- Job: enclose and insulate a servo motor's wound stator, and centre both end pieces on its bore.
- Datum: front joint face and bore axis, distances rearward.
- Core: 72 mm outside, 33 mm bore, from 14 to 69 mm. Windings and wiring board reach 80 mm. A tab of the board rises to 41 mm above the axis. From it three 1 mm phase pins, at 75 mm and x = -2.1, 2.1 and 6.3, rise to 51 mm above the axis.
- Four metal sleeves round bolts at (±20.9, ±34.7) run from 0 to 82.5 mm and carry all the clamp.
- Front piece: 53.97 mm boss, 4.4 mm long. Rear piece: 42.97 mm boss, 4 mm long. Each has a 2 mm dowel at (37, -10), 3 mm proud.
- M6 mounting screws at (±31.8, ±31.8), heads 10 mm, reached from behind.
- On top at 75.5 mm: a lead outlet with a 17.6 × 8 mm foot, 43.5 mm above the axis. A 2 mm earth lead runs from under it to the rear face, at x = -6.3, 36.5 mm high.
- Torque 7.2 N m; windings up to about 116 °C; 230 V; IP55.
- Room: 95 mm square. 50,000 a year.

The piece must fill every gap round the wires and still end in accurate registers. Bakelite is moulded over the finished stator and stays stiff when hot. Both ends are then turned from the core's bore, so moulding shrinkage does not reach the air gap.

The section is 80.5 × 80 mm with four reliefs. These pass 5.9 mm from the M6 axes, clear of a 5 mm head radius, and leave 2.6 mm of resin over the core.

The sockets are 54 H8 × 4.7 mm and 43 H8 × 4.5 mm. Both are deeper than their bosses, so the flat faces seat. The dowels enter short radial slots that set the angle and leave centring to the registers.

The board's tab rises above the 40 mm top, so a 4.5 mm pad covers it. A seat 1 mm deep in the pad takes the outlet's foot and leaves 2.5 mm of resin over the tab. A channel 2.6 mm wide takes the earth lead rearward.

The part in FreeCAD (millimetres):

```python
"""Stator body."""

import math
import FreeCAD as App
import Part
from FreeCAD import Vector

FRONT_REGISTER = 54
LEAD_IN = 0.5
DOWEL_L = 8
DOWEL_IN = 5
DOWEL_HOLE = 2.1
DOWEL_SLOT = 2.7
BODY_DOWEL = (37, -10)  # clocks both end pieces to the body
BODY_AT, BODY_L, BODY_W, BODY_H = 11, 82.5, 80.5, 80
LOBE_X, RELIEF, SIDE_CORNER, CORNER_R, RELIEF_R = 25, (26.3, 27.3), (39.2, 21.5), 1.2, 5
PAD_W, PAD_L, PAD_H, PAD_SEAT, PAD_BLEND, PAD_STEP = 30.5, 16, 4.5, 1, 0.5, (28, 2.4, 0.3)
FRONT_SOCKET, REAR_SOCKET, END_BORE = 4.7, 4.5, 36
BODY_STOCK = 1
EARTH_WAY_W = 2.6
EARTH_WAY_L = 5.6
EARTH_WAY_AT = 86.8
EARTH_WAY = (35.4, 38.5)
EARTH_FLARE = 1.2
TIE_SLEEVE_CORNER = (24, 38)
TIE_SLEEVE_SPAN = (51, 73)
TIE_SLEEVE_R = 1.5
KEY_ROOT, KEY_W, KEY_ANGLE, KEY_TIGHT = 34.6, 4, 20, 0.08  # the dovetail, which is 0.04 tight on each face
SLOTS, SHEETS, SHEET_T, CORE_AT = 12, 157, 0.35, 25
CORE_D, CORE_BORE, TOOTH_W, SHOE, YOKE, SLOT_MOUTH = 72, 33, 5, 17.7, 31.2, 2.2
SEAM_D = 2.4
LINER_T = 0.35
LINER_OUT = 2.5
LINER_GAP = 0.1
BRIDGE_H = 3.5
GUARD_H = 5.5
RIM_D = 69
WALL_H = 8.9
COIL_GAP = 0.1
TAIL_U = 32.6
TAIL_V = 5.6
TAIL_OUT = 0.5
RING_BORE = 46.5
BOARD_T = 1.6
TAB_X = (-3.5, 7.8)
TAB_TOP = 41
LEAD_PITCH = 4.2
LEAD_AT = 86
PIN_D = 1
PIN_FOOT = 39
PIN_TOP = 51
PIN_R = 2
OUTLET_AT = 86.5
FOOT_W = 17.6
FOOT_L = 8
REAR_REGISTER = 43
CORE_L = SHEETS * SHEET_T
CORE_END_AT = CORE_AT + CORE_L
RING_AT = CORE_END_AT + WALL_H
OUTLET_SEAT = BODY_H / 2 + PAD_H - PAD_SEAT
HALF_SLOT = 180 / SLOTS
TEETH = [2 * HALF_SLOT * k for k in range(SLOTS)]
KEYS = [60, 120, 240, 300]
SEAMS = [HALF_SLOT, *[a for a in TEETH if a not in KEYS]]  # the core's weld grooves, which the resin fills
DOWEL_OUT = DOWEL_L - DOWEL_IN
LEAD_X = [LEAD_PITCH * (k - 1.5) for k in range(4)]  # earth, U, W, V
LINED = (SHOE + LINER_T, YOKE - LINER_T, TOOTH_W / 2 + LINER_T)  # what the liners leave of a slot: from, to, and from the tooth's middle

ORIGIN = Vector(0, 0, 0)
X, Y, Z = Vector(1, 0, 0), Vector(0, 1, 0), Vector(0, 0, 1)
UP = App.Rotation(X, -90)  # turns Z to +Y
DOWN = App.Rotation(X, 90)  # turns Z to -Y


def polar(radius, angle):
    return radius * math.cos(math.radians(angle)), radius * math.sin(math.radians(angle))


def turned(point, angle):
    c, s = polar(1, angle)
    return point[0] * c - point[1] * s, point[0] * s + point[1] * c


def rise(length, angle):
    return length * math.tan(math.radians(angle))


TAIL_PAIR = [(TAIL_U, -TAIL_V), (TAIL_U, TAIL_V)]


def prism(points, z, height):
    corners = [Vector(x, y, z) for x, y in points]
    return Part.Face(Part.makePolygon(corners + corners[:1])).extrude(Vector(0, 0, height))


def spun(points):
    """A half section through (radius, z), revolved about Z."""
    corners = [Vector(r, 0, z) for r, z in points]
    return Part.Face(Part.makePolygon(corners + corners[:1])).revolve(ORIGIN, Z, 360)


def rectangle(width, length, radius, z):
    """A rectangle about Z, with round corners if it has a radius."""
    x, y = width / 2 - radius, length / 2 - radius
    corners = [Vector(x, y, z), Vector(-x, y, z), Vector(-x, -y, z), Vector(x, -y, z)]
    if not radius:
        return Part.makePolygon(corners + corners[:1])
    arcs = [Part.makeCircle(radius, c, Z, 90 * k, 90 * k + 90) for k, c in enumerate(corners)]
    edges = []
    for k, arc in enumerate(arcs):
        following = arcs[(k + 1) % 4]
        edges += [arc, Part.makeLine(arc.Vertexes[-1].Point, following.Vertexes[0].Point)]
    return Part.Wire(edges)


def drafted(width, length, height, taper, place, radius=0):
    """A block on a rectangle, whose sides lean inward by the taper."""
    inset = rise(height, taper)
    foot = rectangle(width, length, radius, 0)
    head = rectangle(width - 2 * inset, length - 2 * inset, radius - inset if radius else 0, height)
    block = Part.makeLoft([foot, head], True, True)
    block.Placement = place
    return block


def dowel_slot(place, width, z, depth, taper):
    """A slot that takes a dowel closely across, and leaves it free toward what centres the piece."""
    c = (DOWEL_SLOT - width) / 2
    wires = []
    for h, inset in ((0, 0), (depth, rise(abs(depth), taper))):
        r = width / 2 - inset
        wires.append(Part.Wire([
            Part.makeCircle(r, Vector(c, 0, h), Z, -90, 90),
            Part.makeLine(Vector(c, r, h), Vector(-c, r, h)),
            Part.makeCircle(r, Vector(-c, 0, h), Z, 90, 270),
            Part.makeLine(Vector(-c, -r, h), Vector(c, -r, h)),
        ]))
    slot = Part.makeLoft(wires, True, True)
    slot.Placement = App.Placement(Vector(place[0], place[1], z), App.Rotation(Z, math.degrees(math.atan2(place[1], place[0]))))
    return slot


def tooth_side(u, gap=LINER_GAP + LINER_T):
    """How far from the tooth's middle a line lies at u that keeps the gap from the slot's middle; the coil ends at the liner's flaps."""
    return rise(u, HALF_SLOT) - gap / math.cos(math.radians(HALF_SLOT))


def coil_block(inner, outer):
    """The outside of a coil on the tooth along +X; it is thicker where the slot is wider."""
    build = tooth_side(outer) - LINED[2]
    place = App.Placement(Vector(outer, 0, CORE_L / 2), App.Rotation(Y, -90))
    return drafted(CORE_L + 2 * (BRIDGE_H + build), 2 * tooth_side(outer), outer - inner, HALF_SLOT, place, BRIDGE_H - LINER_OUT + build)


def ring_board():
    disc = Part.makeCylinder(RIM_D / 2, BOARD_T).rotated(ORIGIN, Z, 90)
    tab = Part.makeBox(TAB_X[1] - TAB_X[0], TAB_TOP, BOARD_T, Vector(TAB_X[0], 0, 0))
    board = disc.fuse(tab).removeSplitter()
    # the tab's outer corners and its roots on the rim
    board = board.makeFillet(1, [e for e in board.Edges if e.BoundBox.ZLength > BOARD_T / 2 and e.CenterOfMass.y > RIM_D / 4])
    return board.cut(Part.makeCylinder(RING_BORE / 2, BOARD_T))


def key_corners(angle, tight=0.0):
    """The dovetail behind a tooth, from its root to a little outside the core."""
    root, depth = (KEY_W + tight) / 2, CORE_D / 2 + 0.5 - KEY_ROOT
    neck = root - rise(depth, KEY_ANGLE)
    return [turned(p, angle) for p in ((KEY_ROOT - tight / 2, root), (KEY_ROOT - tight / 2, -root), (KEY_ROOT + depth, -neck), (KEY_ROOT + depth, neck))]


def wound_stator():
    """The room that core, insulators, coils, wiring board and pins take in the resin, from the core's front face; the resin that creeps between the wires is left out"""
    inner, outer = LINED[:2]
    top = CORE_L + WALL_H

    seam = Part.makeCylinder(SEAM_D / 2, CORE_L, Vector(CORE_D / 2, 0, 0))
    core = Part.makeCylinder(CORE_D / 2, CORE_L).cut([seam.rotated(ORIGIN, Z, a) for a in SEAMS])

    bore = outer - BRIDGE_H  # where the coils come close to the wiring board
    rim = spun([(0, -WALL_H), (RIM_D / 2, -WALL_H), (RIM_D / 2, top), (bore, top), (bore, CORE_L + GUARD_H), (0, CORE_L + GUARD_H)])
    rim = rim.rotated(ORIGIN, Z, KEYS[0])
    corner = (outer - COIL_GAP) / math.cos(math.radians(HALF_SLOT))
    rim = rim.cut(prism([polar(corner, a + HALF_SLOT) for a in TEETH], -WALL_H, WALL_H - GUARD_H))

    # from the rim to the sleeves' dovetails
    bridge = Part.makeBox(1, KEY_W + 0.6, CORE_L + 2 * WALL_H + BOARD_T, Vector(KEY_ROOT - 0.5, -(KEY_W + 0.6) / 2, -WALL_H))
    parts = [core, ring_board().translated(Vector(0, 0, top))]
    parts += [bridge.rotated(ORIGIN, Z, a) for a in KEYS]

    pole = [coil_block(inner - 0.5, outer + 0.5)]
    pole += [Part.makeCylinder(PIN_D / 2, WALL_H + BOARD_T + TAIL_OUT, Vector(u, v, CORE_L)) for u, v in TAIL_PAIR]
    parts += [piece.rotated(ORIGIN, Z, a) for a in TEETH for piece in pole]
    parts += [make_phase_pin().translated(Vector(x, PIN_FOOT, LEAD_AT - CORE_AT)) for x in LEAD_X[1:]]
    stator = rim.multiFuse(parts)

    # the slots' mouths, which the resin fills up to the liners
    x, y = turned((SHOE, -tooth_side(SHOE, SLOT_MOUTH / 2)), HALF_SLOT)
    start = CORE_BORE / 2 - 1.5
    mouth = prism([(start, -y), (x, -y), (SHOE / polar(1, HALF_SLOT)[0], 0), (x, y), (start, y)], -GUARD_H, CORE_L + 2 * GUARD_H)
    stator = stator.cut([mouth.rotated(ORIGIN, Z, a + HALF_SLOT) for a in TEETH])
    return stator.removeSplitter()


def tie_sleeve_rooms(beyond=0.0):
    """The four sleeves with their holes shut, from the body's front face. Each lies on the core's back and closes round the tie bolt."""
    (right, top), (low, high) = TIE_SLEEVE_CORNER, TIE_SLEEVE_SPAN
    length = BODY_L + 2 * beyond
    room = prism([(0, 0), (right, rise(right, low)), (right, top), (rise(top, 90 - high), top)], -beyond, length)
    room = room.makeFillet(TIE_SLEEVE_R, [e for e in room.Edges if e.BoundBox.ZLength > length / 2 and e.CenterOfMass.y > 1])
    room = room.cut(Part.makeCylinder((CORE_D - KEY_TIGHT) / 2, length, Vector(0, 0, -beyond)))
    room = room.fuse(prism(key_corners(KEYS[0], KEY_TIGHT), -beyond, length)).removeSplitter()
    middle = Vector(0, 0, BODY_L / 2)
    return [room] + [room.rotated(middle, axis, 180) for axis in (Y, Z, X)]


def outline():
    """The body's section: flat top and bottom, crowned sides, four reliefs."""
    upper = [SIDE_CORNER, RELIEF, (LOBE_X, BODY_H / 2)]
    upper = [Vector(x, y, 0) for x, y in upper + [(-x, y) for x, y in upper[::-1]]]
    lower = [Vector(-p.x, -p.y, 0) for p in upper]
    edges = Part.makePolygon(upper).Edges
    edges.append(Part.Arc(upper[-1], Vector(-BODY_W / 2, 0, 0), lower[0]).toShape())
    edges += Part.makePolygon(lower).Edges
    edges.append(Part.Arc(lower[-1], Vector(BODY_W / 2, 0, 0), upper[0]).toShape())
    return Part.Face(Part.Wire(edges))


def upright_edges(shape, near, far):
    """The long edges along Z that lie between two distances from the axis."""
    return [e for e in shape.Edges if e.BoundBox.ZLength > BODY_L and near < math.hypot(e.CenterOfMass.x, e.CenterOfMass.y) < far]


def body_skin():
    """The resin's outside, with stock on both end faces. The halves part on the level plane through the axis."""
    skin = outline().extrude(Vector(0, 0, BODY_L + 2 * PAD_L)).translated(Vector(0, 0, -BODY_STOCK))
    corner = math.hypot(*SIDE_CORNER) - 0.1
    skin = skin.makeFillet(RELIEF_R, upright_edges(skin, 0, corner))
    skin = skin.makeFillet(CORNER_R, upright_edges(skin, corner, BODY_W))

    deck, top = BODY_H / 2, BODY_H / 2 + PAD_H
    skin = skin.fuse(drafted(PAD_W, 2 * PAD_L, PAD_H, 2, App.Placement(Vector(0, deck, BODY_L), UP), 0.8)).removeSplitter()
    blends = []
    for e in skin.Edges:
        c = e.CenterOfMass
        if min(abs(c.y - deck), abs(c.y - top)) < 0.01 and abs(c.x) < PAD_W / 2 + 0.01 and abs(c.z - BODY_L) < PAD_L + 0.01:
            blends.append(e)
    skin = skin.makeFillet(PAD_BLEND, blends)

    place = App.Placement(Vector(0, top, BODY_L - PAD_STEP[1] + PAD_L / 2), DOWN)
    return skin.cut(drafted(PAD_STEP[0], PAD_L, PAD_STEP[2], 5, place))


def turned_room():
    """The bore, and what is turned off both faces and registers. A cone at each end leads the rotor into the bore."""
    front, rear, c = FRONT_REGISTER / 2, REAR_REGISTER / 2, LEAD_IN
    a, b = CORE_AT - BODY_AT - GUARD_H - LEAD_IN, CORE_END_AT - BODY_AT + GUARD_H + LEAD_IN
    floor, end = BODY_L - REAR_SOCKET, BODY_L + 2 * PAD_L
    return spun([
        (0, -2), (BODY_W, -2), (BODY_W, 0), (front + c, 0), (front, c), (front, FRONT_SOCKET),
        (END_BORE / 2, FRONT_SOCKET), (CORE_BORE / 2, a), (CORE_BORE / 2, b), (END_BORE / 2, floor),
        (rear, floor), (rear, BODY_L - c), (rear + c, BODY_L), (BODY_W, BODY_L), (BODY_W, end), (0, end),
    ])


def body_cores():
    """What the mould's steel keeps free beside the bore: from the front, from the rear and from above."""
    front, rear = -BODY_STOCK, BODY_L + BODY_STOCK
    depth = BODY_STOCK + DOWEL_OUT + 0.5
    earth = LEAD_X[0]
    return [
        dowel_slot(BODY_DOWEL, DOWEL_HOLE + 0.08, front, depth, 0.6),
        dowel_slot(BODY_DOWEL, DOWEL_HOLE + 0.08, rear, -depth, 0.6),
        drafted(FOOT_W + 0.2, FOOT_L + 0.2, PAD_SEAT, 2,
                App.Placement(Vector(0, OUTLET_SEAT + PAD_SEAT, OUTLET_AT - BODY_AT), DOWN)),
        drafted(EARTH_WAY_W + 0.2, EARTH_WAY_L, OUTLET_SEAT - EARTH_WAY[0] + 0.1, 0.6,
                App.Placement(Vector(earth, OUTLET_SEAT, EARTH_WAY_AT - BODY_AT), DOWN)),
        drafted(EARTH_WAY_W, EARTH_WAY[1] - EARTH_WAY[0], rear - (OUTLET_AT - BODY_AT), 0.6,
                App.Placement(Vector(earth, sum(EARTH_WAY) / 2, rear), App.Rotation(X, 180))),
        # the earth lead's channel widens and its floor falls toward the rear face
        drafted(EARTH_WAY_W - 0.4, 1, EARTH_FLARE + BODY_STOCK, -45,
                App.Placement(Vector(earth, EARTH_WAY[0] + 0.5, BODY_L - EARTH_FLARE), App.Rotation())),
    ]


def make_stator_body():
    """Resin moulded over the wound stator and its sleeves; both faces and registers are turned afterwards, the faces level with the sleeves' ends."""
    body = body_skin().cut(turned_room())
    for core in body_cores():
        body = body.cut(core)
    body = body.cut(wound_stator().translated(Vector(0, 0, CORE_AT - BODY_AT)))
    for room in tie_sleeve_rooms(BODY_STOCK):
        body = body.cut(room)
    return body.removeSplitter()


PIN_REACH = RING_AT + BOARD_T + TAIL_OUT - LEAD_AT


def make_phase_pin():
    section = Part.Face(Part.Wire(Part.makeCircle(PIN_D / 2, Vector(0, 0, PIN_R))))
    upright = section.extrude(Vector(0, 0, PIN_REACH - PIN_R))
    bend = section.revolve(Vector(0, PIN_R, PIN_R), X, 90)
    tip = Part.makeCylinder(PIN_D / 2, PIN_TOP - PIN_FOOT - PIN_R, Vector(0, PIN_R, 0), Y)
    return upright.multiFuse([bend, tip])


result = make_stator_body()
Part.show(result)
```
